A smooth-barrelled inductive switch, 8 mm in diameter, has to stand upright beside a gripper's cylinder and stay at the depth where the fitter sets it. The flat end wall of the cylinder is the datum. It has a round scallop, 20 mm wide, 1.5 mm deep and 34.1 mm in radius, centred on the switch's axis, which stands 5.25 mm out from the wall.

Two M3 threads in the wall lie one above the other, 7.5 mm apart and 6.5 mm to one side of the axis. A shoulder lies 8.8 mm below their midpoint, and the robot's plate 15.2 mm above it. The body ends 19.5 mm out from the wall. The only loads are cable pull and knocks. Tools reach it from the end of the gripper only. Two per gripper make 3,000 a year, the same piece for both ends.

A set screw would dent the switch's barrel, so I clamp it all round. The bracket is a block with an 8 mm bore and a 1.6 mm slit from the bore to one side. One M3 screw across the slit draws the two halves together: clearance in the outer half, thread in the inner.

The other side of the bore carries the two fixing screws, so the switch can be reset without loosening the bracket. All three screws point at the wall and sink into 6 mm counterbores, so one driver reaches them from the gripper's end.

The back is rounded to fill the scallop, which keeps the bracket from leaning to one side. It could still slide round the curve by the screws' play in their holes, 0.1 mm each way, so the grip of the two fixing screws has to hold it there. At 16 mm high it clears the shoulder by 0.8 mm. It is the same above and below its middle, so turned over it fits the other end.

I mill it from 7075-T6, which gives a springy clamp and sound small threads, and anodise it black.

The part in CadQuery (millimetres):

```python
"""Sensor bracket.

The origin lies on the switch's axis at the bracket's mid-height. z points up and x away from the end wall, whose flat is at x = -5.25.
"""

import cadquery as cq

SIDES = (1, -1)
LEAD_IN = 0.4
SCALLOP_WIDTH, SCALLOP_DEPTH = 20, 1.5
BRACKET_THICK = 13.5
BRACKET_HEIGHT = 16
SLIT = 1.6
SENSOR_BORE = 8
BRACKET_SCREW_Y, BRACKET_SCREW_PITCH = 6.5, 7.5
BRACKET_FIXINGS = [(BRACKET_SCREW_Y, s * BRACKET_SCREW_PITCH / 2) for s in SIDES]
BRACKET_CLAMP = (-BRACKET_SCREW_Y, 0)
BRACKET_THREAD, BRACKET_HOLE, BRACKET_CBORE, BRACKET_CBORE_DEPTH = 3, 3.2, 6, 3.2

bracket = (
    cq.Workplane("XY")
    .moveTo(BRACKET_THICK / 2, -SCALLOP_WIDTH / 2)
    .lineTo(BRACKET_THICK / 2, SCALLOP_WIDTH / 2)
    .lineTo(SCALLOP_DEPTH - BRACKET_THICK / 2, SCALLOP_WIDTH / 2)
    .threePointArc(
        (-BRACKET_THICK / 2, 0),
        (SCALLOP_DEPTH - BRACKET_THICK / 2, -SCALLOP_WIDTH / 2),
    )
    .close()
    .extrude(BRACKET_HEIGHT / 2, both=True)
)
bracket = bracket.cut(
    cq.Workplane("XY").circle(SENSOR_BORE / 2).extrude(BRACKET_HEIGHT, both=True)
)
bracket = bracket.edges("%CIRCLE").edges(cq.selectors.RadiusNthSelector(0)).chamfer(LEAD_IN)
bracket = bracket.cut(
    cq.Workplane("XY")
    .center(0, -SCALLOP_WIDTH / 2)
    .box(SLIT, SCALLOP_WIDTH, BRACKET_HEIGHT)
)

face = cq.Workplane("YZ", origin=(BRACKET_THICK / 2, 0, 0))
bracket = (
    bracket.copyWorkplane(face)
    .pushPoints(BRACKET_FIXINGS)
    .cboreHole(BRACKET_HOLE, BRACKET_CBORE, BRACKET_CBORE_DEPTH)
    .pushPoints([BRACKET_CLAMP])
    .cboreHole(BRACKET_THREAD, BRACKET_CBORE, BRACKET_CBORE_DEPTH)
    .pushPoints([BRACKET_CLAMP])
    .hole(BRACKET_HOLE, BRACKET_THICK / 2)
)

result = bracket
```
